An 8 mm motor shaft passes straight down through a drone's horizontal boom at up to 7000 rpm, and motor leads run along the same boom. This part keeps the two apart. The boom has a 23 mm bore and, with the reinforcing collar round it, is 27 mm outside; the supplier drills both to suit. The shaft crosses the boom's own axis, and three 3 mm leads in a bundle 5.7 mm wide must get past on one side. The motor mount clamped round the collar has a 13 mm bore on the shaft's axis, and must be kept from creeping round the boom; the clamp itself carries the thrust. Production is 240 a year.

A thin sleeve across the boom separates shaft from leads, and its end can also key the mount. Turned 6061-T6 gives a round, smooth wall of only 1 mm.

Two clearances fix the diameters. The 9 mm bore leaves 0.5 mm round the spinning shaft. The 11 mm outside leaves (23 - 11) / 2 = 6 mm beside it in the boom, just enough for the 5.7 mm bundle; a thicker wall would pinch the leads.

The sleeve is 27 mm long below its head, so it spans boom and collar and, once bonded, pins them together. The head is 12.9 mm across and 1.5 mm high. It stops the sleeve at the collar's crown and stands in the mount's 13 mm bore, which keeps the mount from creeping. A 0.3 mm chamfer at the lower end helps it into the drilled holes.

The model, in CadQuery:

```python
"""Shaft guard. Bonded through collar and boom, down to its head: pins the collar, keeps the leads off the shaft, and keeps the mount from turning."""

import cadquery as cq

COLLAR_D = 27
GUARD_D = 11
GUARD_BORE = 9
GUARD_HEAD = (12.9, 1.5)


def turned(profile):
    """A round piece about z from its (radius, z) outline."""
    return cq.Workplane("XZ").polyline(profile).close().revolve(360, (0, 0), (0, 1))


GUARD_LONG = COLLAR_D + GUARD_HEAD[1]

r, head, bore = GUARD_D / 2, GUARD_HEAD[0] / 2, GUARD_BORE / 2

result = turned([(bore, 0), (r - 0.3, 0), (r, 0.3), (r, COLLAR_D), (head, COLLAR_D), (head, GUARD_LONG), (bore, GUARD_LONG)])
```
